Under each motor of a crop sprayer a thin rod hangs down and carries the spray nozzle. We need the piece that joins rod and motor mount.
- The mount offers two parallel ribs, each 6 mm wide, centred 14 mm to either side of the rod's axis. Each has an M3 thread, 5 mm deep, level with the axis.
- The rod is an 18 mm tube with a 16 mm bore. Its top end must sit 3 mm below the ribs' faces.
- The nozzle's tip is 198 mm below the ribs. Leaves may push it sideways with 20 N from any side.
- Rod and joint are replaced together as one spare, with a hex key.
- Wet with spray chemicals all day.
- 1,200 a year.

The sideways push is small but has a long lever: 20 N x 198 mm = 4 N m at the ribs. The rod needs a deep seat and the ribs a broad flange, which makes a conical cup. I turn it from 6061 bar and anodise it.

The flange is 38 mm across. Over the ribs' middles it reaches 12.8 mm fore and aft of the screws, so a push that way puts about 155 N on each M3 screw, which is light work for it.

The rod is bonded 22 mm deep in an 18.1 mm bore. A 3 mm lip with a 14 mm hole stops it at the right height. The cup tapers to a 22 mm neck with walls just under 2 mm, or 1.7 mm beside the screw heads. Two 6.5 mm counterbores, milled from below, sink the heads to 12 mm from the top, so M3 x 16 screws reach 4 mm into the ribs.

The 38 mm rim runs 12 mm deep, level with the screws' seats, and the cone starts below it. With a rim of only 6 mm the cone's radius at the seats would be 15.6 mm, while the heads reach out to 16.75 mm and their holes to 15.7 mm, so about a quarter of each head's bearing face would hang over the edge. At the full 19 mm radius each head has its whole seat.

The part in build123d (millimetres):

```python
"""Rod socket. z = 0 is the face that meets the ribs; only RIB_Z and ROD_TOP count from the arm tube's axis, 27 mm higher."""

from build123d import *

M3_CLEAR = 3.4
EDGE_BREAK = 0.4
RIB_Y = 14
RIB_Z = -27
GLUE = 0.05
ROD_D = 18
ROD_TOP = -30
CUP_D, CUP_RIM, CUP_CONE, CUP_NECK_D, CUP_H, CUP_BORE, CUP_SEAT, CUP_SINK_D = 38, 12, 20, 22, 25, 14, 12, 6.5  # the rim reaches down to the screws' seats
DOWN = (Align.CENTER, Align.CENTER, Align.MAX)


def facing(origin, way):
    """A place whose z axis points the given way."""
    return Plane(origin, z_dir=way).location


def drill(diameter, depth):
    """A hole down from each current location."""
    Cylinder(diameter / 2, depth, align=DOWN, mode=Mode.SUBTRACT)


def lead_in(diameter, size=EDGE_BREAK):
    """A 45 degree chamfer in the mouth of a hole at each current location."""
    Cone(diameter / 2, diameter / 2 + size, size, align=DOWN, mode=Mode.SUBTRACT)


def half_section(*points):
    """The section of a round piece through (radius, z) points."""
    with BuildSketch(Plane.XZ) as section:
        with BuildLine():
            Polyline(*points, close=True)
        make_face()
    return section.sketch


with BuildPart() as cup:
    revolve(half_section((0, 0), (CUP_D / 2, 0), (CUP_D / 2, -CUP_RIM), (CUP_NECK_D / 2, -CUP_CONE), (CUP_NECK_D / 2, -CUP_H), (0, -CUP_H)))
    with Locations(facing((0, 0, -CUP_H), (0, 0, -1))):
        drill(ROD_D + 2 * GLUE, CUP_H + ROD_TOP - RIB_Z)
        lead_in(ROD_D + 2 * GLUE)
        drill(CUP_BORE, CUP_H)
    with Locations(*[facing((0, y, -CUP_H), (0, 0, -1)) for y in (-RIB_Y, RIB_Y)]):
        drill(M3_CLEAR, CUP_H)
        drill(CUP_SINK_D, CUP_H - CUP_SEAT)

result = cup.part
```
